Ten magnets are glued round the rotor core of a servo motor, and something must hold them if the glue lets go. That is this part's only job.

The magnets are neodymium arcs of 12 g each, 3 mm thick and 59 mm long. Together they make a cylinder 36 mm in diameter, with narrow gaps between them. Their centres of mass run 16.3 mm from the axis at up to 4,000 rpm.

Around them stands a slotted steel stator with a 37.5 mm bore. Leave at least 0.4 mm of air all round. The stator's field pulsates at the rotor's surface, so heating by induced currents has to be avoided there. The magnets reach about 90 °C. Volume is 30,000 a year.

At 4,000 rpm, or 419 rad/s, each magnet pulls outward with 0.012 × 419² × 0.0163 = 34 N. Ten of them put 340 / 2π = 54 N of hoop tension into a band round the rotor. Over a section of 59 × 0.25 mm that is under 4 MPa, little for glass fibre.

Strength is therefore easy, and space and heating decide. A metal sleeve would conduct, and the pulsating field would drive currents in it. Glass tape does not conduct. I wind it wet over the glued magnets and cure it there, so it beds on them as they lie and no thin sleeve has to be pushed over brittle edges.

The wrap is 0.25 mm thick, which brings the rotor to 36.5 mm and leaves 0.5 mm of air to the stator. It runs the full 59 mm, so each magnet is held from end to end and the gaps between them are covered.

The model, in CadQuery:

```python
"""Rotor wrap."""

import cadquery as cq

CORE_D = 30
MAGNET_T = 3
WRAP_T = 0.25
STACK_L = 59

outside = CORE_D + 2 * (MAGNET_T + WRAP_T)
bore = CORE_D + 2 * MAGNET_T
length = STACK_L

result = cq.Workplane("XY").circle(outside / 2).circle(bore / 2).extrude(length)
```
